A network board, 120 × 38 × 1.6 mm, stands on edge in a flat steel case so that its two jacks reach the front wall. Something must hold it there while plugs are pushed in by hand. With x from the case's middle, y from its front face and z from its underside, the board's rear face is at x 149.7 and its M3 holes are at y 30 and 117, z 8.5 and 35. The case floor's top is at z 1.21 and the lid's underside at z 42.49. M3 screws come up through the floor at x 133.7, y 35 and 112. Screw heads of another board reach back to y 12, and an insulating film covers the floor up to x 124. We build 4,000 cases a year.

An angle does the job with one bend: a wall behind the board and a foot on the floor. The wall's board side is at x 144.9, and four 6 mm standoffs, clinched through it from x 143.7, reach the board's rear face.

It runs from y 23 to 124, past both rows of board holes and clear of the screw heads in front. Its top at z 41 stays 1.5 mm under the lid. The foot reaches back to x 127.7, short of the film, and has two M3 collars for the floor screws. Each gives 2.3 mm of thread, so no loose nuts are needed.

Steel DC01 of 1.21 mm is stiff enough at this height. It is punched and tapped on a turret, folded, and zinc plated, which keeps its own surfaces conductive.

The part in OpenSCAD (millimetres):

```openscad
// Card bracket.

$fn = 96;

T = 1.21;
R = 1;
COLLAR_H = 1.1;  // collars tapped M3, with the sheet as long as a nut
CARD_X = 151.3;
PCB_T = 1.6;
POST_D = 4.2;
CARD_POST_L = 6;
CARD_POSTS = [for (y = [30, 117], z = [8.5, 35]) [y, z]];
BRACKET_X = CARD_X - PCB_T - CARD_POST_L;
BRACKET_Y = [23, 124];
BRACKET_H = 41;
BRACKET_FOOT = 16;
BRACKET_SCREWS = [for (y = [35, 112]) [BRACKET_X - 10, y]];
eps = 0.01;

// Points of an arc about c, from angle a to angle b.
function arc(c, r, a, b, n = $fn / 4) =
    [for (i = [0:n]) let (t = a + (b - a) * i / n) c + r * [cos(t), sin(t)]];

// Tapped collars on the inside of a sheet whose outer face lies at height z.
module collar(z, points, d) {
    difference() {
        union() {
            children();
            for (p = points)
                translate([p.x, p.y, z + T / 2])
                    cylinder(d = d + T, h = T / 2 + COLLAR_H);
        }
        for (p = points)
            translate([p.x, p.y, z - eps])
                cylinder(d = d, h = T + COLLAR_H + 2 * eps);
    }
}

module profile() {
    bend = [BRACKET_X - R, 2 * T + R];
    polygon(concat(
        [[BRACKET_X - BRACKET_FOOT, T]],
        arc(bend, R + T, -90, 0),
        [[BRACKET_X + T, BRACKET_H], [BRACKET_X, BRACKET_H]],
        arc(bend, R, 0, -90),
        [[BRACKET_X - BRACKET_FOOT, 2 * T]]
    ));
}

// an angle that holds the network board on edge
module bracket() {
    collar(T, BRACKET_SCREWS, 3)
        difference() {
            translate([0, BRACKET_Y[1], 0])
                rotate([90, 0, 0])
                    linear_extrude(height = BRACKET_Y[1] - BRACKET_Y[0])
                        profile();
            for (p = CARD_POSTS)
                translate([BRACKET_X - eps, p[0], p[1]])
                    rotate([0, 90, 0])
                        cylinder(d = POST_D, h = T + 2 * eps);
        }
}

bracket();
```
